- Job: hold down the four arm roots of a small quadcopter and form the floor for camera, flight boards and video transmitter.
- Datum: hub centre, y to the nose.
- From below, M3 arm screws at (±18.8, ±7) and (±15, ±25.6). Six end in press nuts with a 4.2 mm shank, 1.5 mm long. The rear pair at y = -25.6 runs on into standoffs and must locate closely.
- Flight-board screws, M3, at (±15.25, ±15.25).
- Two camera side plates, 5 mm thick, stand at x = ±12.6: M3 screws at y = 34 and 64.3, a 3 mm peg, 2 mm long, at y = 58.8.
- Tail standoffs, M3, at (±12.6, -78.6).
- Transmitter squares centred at y = -51.2: 30.5 mm in M3, 20 mm in M2.
- Receiver: 2.6 mm holes at (±6.8, -44.4) and (±4.9, -61.5). Capacitor: openings in the nose for its tie.
- Crash load: 300 N up or down on an arm, 82 mm outside the plate's edge.
- Wires cross it; outdoor use; 2,000 a year.

One plate from nose to tail, about 154 mm long, ties every interface to the same datum and leaves no joint beside the arm clamp. It is routed from 2.5 mm carbon plate, thick enough to hold the 1.5 mm nut shanks and to keep the 2 mm peg from standing out below.

The plate is widest at the hub, where the arms bear on it, and narrows between the camera feet and along the tail. Windows in nose, hub and tail take out mass between the screw places.

Hole sizes follow their task: 4.2 mm for the nuts, 3.1 mm for the two rear arm screws that locate, 3.2 mm for the other M3 screws and 3.1 mm for the pegs. The holes for the standoff, side plate and flight-board screws have a 0.3 mm lead-in from below. Both faces are chamfered round the outline because wires pass over it.

The bending of the clamp under 300 N still has to be tested.

The model, in CadQuery:

```python
"""Middle plate. Upper jaw of the arm clamp, camera floor and tail floor in one."""

import cadquery as cq

PLATE_T = 2.5
EDGE = 0.3  # chamfer on the outlines that wires, straps and hands pass, and lead-in of the screw holes
M3_CLOSE = 3.1  # where the screw locates an arm
M3_CLEAR = 3.2
M2_CLEAR = 2.2
NUT_SHANK_D = 4.2
CAMERA_GAP = 20.2  # micro camera: one of 20 lies against the side plates, one of 19 between their washers
SIDE_T = 5
RAIL_X = (CAMERA_GAP + SIDE_T) / 2
NOSE_Y = 64.3
HUB_Y = 25.6
TAIL_Y = -78.6
HEEL_Y, PEG_Y = 34, 58.8  # rear foot of a side plate, and the peg under its front foot
SIDE_BOLT = (18.8, 7)
CORNER_BOLT = (15, HUB_Y)
STACK = 30.5  # standard hole square of speed controllers, flight controllers and video transmitters, M3
MINI_STACK = 20  # standard hole square of small video transmitters, M2
VIDEO_Y = -51.2
HUB_LOBE = (26.5, 13.2, 5)
HUB_WAIST = (24.9, 5.5, 25)
MIDDLE_NOSE = [(4.8, 66.6, 2), (10.2, 71.5, 1.5), (14.5, 71.5, 1.5), (18.3, 58.3, 3), (14.2, 55.2, 2),
               (14.2, 38, 2), (17, 35, 2), (17.2, 31, 6)]
MIDDLE_TAIL = [(17.3, -31.5, 6), (19.9, -38, 2.5), (14.9, -41.5, 1.5), (14.3, -60, 3), (18.7, -63, 3),
               (18.7, -71.5, 5), (16.2, -76, 3), (16.2, -80.2, 2), (14, -82.2, 2), (7, -81, 1.5), (5, -77.5, 2)]
NOSE_WINDOWS = [[(2.9, 29, 1.5), (8.9, 29, 1.5), (8.9, 41, 1.5), (2.9, 41, 1.5)],
                [(2.9, 47.6, 1.5), (8.9, 46, 1.5), (8.9, 56.3, 1.5), (2.9, 56.3, 1.5)]]  # they take the capacitor's tie
HUB_WINDOW = [(10.4, 3.5, 1.3), (9.3, 6.7, 2), (6.4, 9.4, 2)]
LEAD_WINDOW = [(8, 14.6, 1.3), (3.8, 20.5, 1.5)]
CROSS_SLOT, CROSS_SLOT_Y = (12.5, 3.5), -24
TAIL_SLOT = [(4.4, -30, 2), (4.4, -56.7, 2)]
RECEIVER_HOLES = [(6.8, -44.4), (4.9, -61.5)]
RECEIVER_HOLE_D = 2.6
PEG_D = 3
PEG_HOLE = PEG_D + 0.1


def rounded(corners):
    """A polygon with a radius of its own at each corner."""
    if sum(a[0] * b[1] - a[1] * b[0] for a, b in zip(corners, corners[1:] + corners[:1])) < 0:
        corners = corners[::-1]
    shape = cq.Sketch().polygon([corner[:2] for corner in corners + corners[:1]])
    for x, y, radius in corners:
        shape = shape.reset().vertices(cq.selectors.NearestToPointSelector((x, y, 0))).fillet(radius)
    return shape.reset()


def across(corners):
    """The same corners on the left side, in the reverse order."""
    return [(-x, y, *rest) for x, y, *rest in reversed(corners) if x]


def behind(corners):
    """The same corners on the other side of the x axis, in the reverse order."""
    return [(x, -y, *rest) for x, y, *rest in reversed(corners) if y]


def whole(half):
    return half + across(half)


def pairs(windows):
    return [side for window in windows for side in (window, across(window))]


def four(place):
    return whole([place] + behind([place]))


HUB_SIDE = [HUB_LOBE, HUB_WAIST] + behind([HUB_LOBE, HUB_WAIST])
ARM_NUTS = four(SIDE_BOLT) + whole([CORNER_BOLT])
STACK_BOLTS = four((STACK / 2, STACK / 2))
HUB_POSTS = whole(behind([CORNER_BOLT]))
TAIL_POSTS = whole([(RAIL_X, TAIL_Y)])
CAGE_FEET = whole([(RAIL_X, NOSE_Y), (RAIL_X, HEEL_Y)])
CAGE_PEGS = whole([(RAIL_X, PEG_Y)])
MIDDLE_HOLES = {M3_CLOSE: HUB_POSTS, M3_CLEAR: STACK_BOLTS + CAGE_FEET + TAIL_POSTS}

plate = (
    cq.Workplane("XY")
    .placeSketch(rounded(whole(MIDDLE_NOSE + HUB_SIDE + MIDDLE_TAIL)))
    .extrude(PLATE_T)
    .faces("|Z")
    .edges()
    .chamfer(EDGE)
)

windows = pairs(NOSE_WINDOWS) + [whole(half) for half in (HUB_WINDOW, behind(HUB_WINDOW), LEAD_WINDOW, TAIL_SLOT)]
for window in windows:
    plate = plate.cut(cq.Workplane("XY").placeSketch(rounded(window)).extrude(PLATE_T))

plate = (
    plate.pushPoints([(0, CROSS_SLOT_Y)]).slot2D(*CROSS_SLOT).cutBlind(PLATE_T)
    .pushPoints(ARM_NUTS).circle(NUT_SHANK_D / 2).cutBlind(PLATE_T)
)

# the screws enter from below, where y runs the other way
below = cq.Workplane(cq.Plane(origin=(0, 0, 0), xDir=(1, 0, 0), normal=(0, 0, -1)))
for d, places in MIDDLE_HOLES.items():
    plate = plate.copyWorkplane(below).pushPoints(behind(places)).cskHole(d, d + 2 * EDGE, 90)

plate = (
    plate.copyWorkplane(cq.Workplane("XY"))
    .pushPoints(CAGE_PEGS).circle(PEG_HOLE / 2).cutBlind(PLATE_T)
    .pushPoints(whole(RECEIVER_HOLES)).circle(RECEIVER_HOLE_D / 2).cutBlind(PLATE_T)
    .center(0, VIDEO_Y)
    .rarray(STACK, STACK, 2, 2).circle(M3_CLEAR / 2).cutBlind(PLATE_T)
    .rarray(MINI_STACK, MINI_STACK, 2, 2).circle(M2_CLEAR / 2).cutBlind(PLATE_T)
)

result = plate
```
